- Carries the printed ratings of a small gear reducer, readable for the life of the unit.
- Goes on the flat outer face of a round end cover, 53 mm of it flat.
- Three M5 hex heads, 8 across flats, stand on that face on a 45 mm circle: one straight below the centre, the others 120 degrees either way. A socket 12 mm across must still reach them with the plate in place.
- The face runs at about 85 °C and gets dusty and sometimes wet.
- 5,000 a year.

A half-hard aluminium strip 0.5 mm thick stands the heat and damp, takes print and is blanked in one stroke.

The three screws decide the size and place. A 32 x 22 plate in the centre of the cover would run under the two upper heads. Set 4.5 mm below the centre, it ends 15.5 mm down, 1 mm short of a socket on the lower screw, and clears the sockets on the upper two by about 0.5. The corners are rounded to 1.5 mm, which gives that last clearance and leaves no sharp point to lift. The plate is plain, with no holes, and is stuck on.

The model, in FreeCAD:

```python
"""Nameplate."""

import FreeCAD as App
import Part
from FreeCAD import Vector

label_size = (32, 22)
label_t = 0.5
label_corner = 1.5

length, width = label_size
label = Part.makeBox(length, width, label_t, Vector(-length / 2, -width / 2, 0))
corners = [e for e in label.Edges if e.BoundBox.ZLength > label_t / 2]
label = label.makeFillet(label_corner, corners)

result = label
Part.show(result)
```
